A 5 kg indoor robot drives on two wheels, and this is the tread of one of them. It sits on a glass-filled nylon rim 60 mm in diameter and 20 mm wide; measured from the rim's inner face, a ridge 1.5 mm high runs round it from 14.5 to 17 mm. The axle is 35 mm above the floor, and the wheel passes an opening 24 mm wide. In the worst case the two wheels carry the whole robot, 25 N each, and each pulls with 7.5 N while climbing a sharp-edged door sill 10 mm high. We need 4,000 a year.

The tread must grip a hard floor and also get hold of a sill's edge. I use TPU, injection moulded straight over the nylon rim, so there is no separate fitting step and the ridge keys the tyre against creeping sideways.

The axle height gives 70 mm outside diameter, which leaves about 5 mm of rubber on the rim. The tread is crowned by 0.3 mm in radius, and its outer edges are rounded by 2.5 mm.

Twenty grooves run right across the tread, 6 mm wide and 2 mm deep, so that an edge can catch in them. At a pitch of 70π/20 = 11 mm, they leave lands of about 5 mm to carry the load. Over the ridge, the thinnest rubber under a groove is still about 1.4 mm. The grooves widen slightly from the middle to both ends, so that the two mould halves draw off.

CAD program (CadQuery, mm):

```python
"""Tyre."""

import math
import cadquery as cq

WALL = 2.5  # moulded shells
DRAFT = 1.0
WHEEL_D, WHEEL_W, WHEEL_X, HUB_D = 70, 20, 80, 60  # WHEEL_X: the inner face
COUPLING_X = 76.5
COUPLING_L = 18
HUB_WEB = COUPLING_X + COUPLING_L - WHEEL_X
TREADS, TREAD = 20, (2, 6)  # depth and width of the grooves across a tyre, which hook on the edge of a sill


def tan(degrees):
    return math.tan(math.radians(degrees))


def tapered(size, start, end, radius, draft=DRAFT):
    """A block along z: of that size at start, and larger by its draft toward end."""
    more = abs(end - start) * tan(draft)
    sections = []
    for z, grow in ((start, 0), (end, more)):
        length, width = (s + 2 * grow for s in size)
        section = cq.Sketch().rect(length, width).vertices().fillet(radius + grow)
        sections.append(section.moved(cq.Location(cq.Vector(0, 0, z))))
    return cq.Workplane("XY").placeSketch(*sections).loft(ruled=True)


def rim_profile():
    """Radius and height of the hub's rim, with the ridge that keys the tyre."""
    r = HUB_D / 2
    return [(r - 0.2, 0), (r, HUB_WEB), (r + 1.5, HUB_WEB), (r + 1.5, HUB_WEB + WALL), (r, HUB_WEB + WALL), (r - 0.12, WHEEL_W)]


r = WHEEL_D / 2
tyre = (
    cq.Workplane("XZ")
    .polyline([(r - 0.3, 0), (r, WHEEL_W / 2), (r - 0.3, WHEEL_W), *rim_profile()[::-1]])
    .close()
    .revolve(360, (0, 0, 0), (0, 1, 0))
    .faces("<Z or >Z")
    .edges(cq.selectors.RadiusNthSelector(-1))
    .fillet(2.5)
)

for end in (-1, WHEEL_W + 1):
    groove = tapered((2 * TREAD[0], TREAD[1]), WHEEL_W / 2, end, radius=0.8).val()
    grooves = (
        cq.Workplane("XY")
        .polarArray(r, 180 / TREADS, 360, TREADS)
        .eachpoint(lambda loc: groove.moved(loc))
    )
    tyre = tyre.cut(grooves)

result = tyre
```
